On each side of a driverless tractor's cowl stands a laser scanner, a puck 80 mm across weighing 0.8 kg. It needs a level seat outdoors, in rain and vibration. Two per vehicle make 300 a year.

Positions are from the scanner's axis at its foot:
- The cowl is 6 mm steel, sloping down and forward at 60° to the level. At foot height its face is 82 mm behind the axis.
- Two M6 screws hold the scanner, 38 mm behind the axis and 38 to each side.
- Its cable enters the cowl through a grommet 26 mm across, centred 13 mm above foot height. This must stay free.
- The opened bonnet passes close in front: reach no more than 50 mm ahead, and there no more than 10 mm below the foot.
- The vehicle's flank is 85 mm outboard.
- Someone will lean on the front edge with 300 N.

The cable's grommet sits just above the seat, so the piece can only be fixed to the cowl below it. I bend one strip of 6 mm S235: a level shelf, and a flange that turns down and lies flat on the 60° slope for welding. No separate gusset is needed.

A lean of 300 N on the front edge acts at most 124 mm from the bend. That is 37 N·m on a section 116 mm wide and 6 thick, or about 53 MPa.

The shelf ends 42 mm ahead of the scanner's axis, inside the bonnet's limit, and its front corners are rounded to 30 mm for whoever leans there. At 116 mm wide it stays within the flank. The two M6 holes are tapped straight into the plate, which saves nuts.

The model, in CadQuery:

```python
"""Lidar shelf."""

import math
import cadquery as cq

PANEL_T = 6
BULKHEAD_X = 880
COWL_KNEE = 1065
COWL_X = 795
COWL_Z = 1214
COWL_LIDAR = (910, 635, 1156)
LIDAR_SCREWS = [(-38, -38), (-38, 38)]

COWL_LIDAR_ROOT = COWL_X + (BULKHEAD_X - COWL_X) * (COWL_Z - COWL_LIDAR[2]) / (COWL_Z - COWL_KNEE)
LIDAR_SHELF_KNEE, LIDAR_SHELF_DROP = COWL_LIDAR_ROOT - COWL_LIDAR[0], 60
LIDAR_SHELF_LINE = [(LIDAR_SHELF_KNEE + LIDAR_SHELF_DROP * (BULKHEAD_X - COWL_X) / (COWL_Z - COWL_KNEE), -LIDAR_SHELF_DROP), (LIDAR_SHELF_KNEE, 0), (42, 0)]


def make_lidar_shelf():
    """Its flange lies on the cowl."""
    slope = math.atan2(COWL_Z - COWL_KNEE, BULKHEAD_X - COWL_X)
    foot, _, tip = LIDAR_SHELF_LINE
    inner_knee = (LIDAR_SHELF_KNEE + PANEL_T / math.tan(slope / 2), -PANEL_T)
    inner_foot = (foot[0] + PANEL_T * math.sin(slope), foot[1] + PANEL_T * math.cos(slope))
    return (
        cq.Workplane("XZ")
        .polyline([*LIDAR_SHELF_LINE, (tip[0], -PANEL_T), inner_knee, inner_foot])
        .close()
        .extrude(58, both=True)
        # the bend, inside and outside
        .edges(cq.selectors.NearestToPointSelector((inner_knee[0], 0, inner_knee[1])))
        .fillet(PANEL_T)
        .edges("|Y")
        .edges("<X")
        .fillet(2 * PANEL_T)
        # the free corners
        .edges("|Z")
        .edges(">X")
        .fillet(30)
        .copyWorkplane(cq.Workplane("XY"))
        .pushPoints(LIDAR_SCREWS)
        .hole(6, PANEL_T)
    )


result = make_lidar_shelf()
```
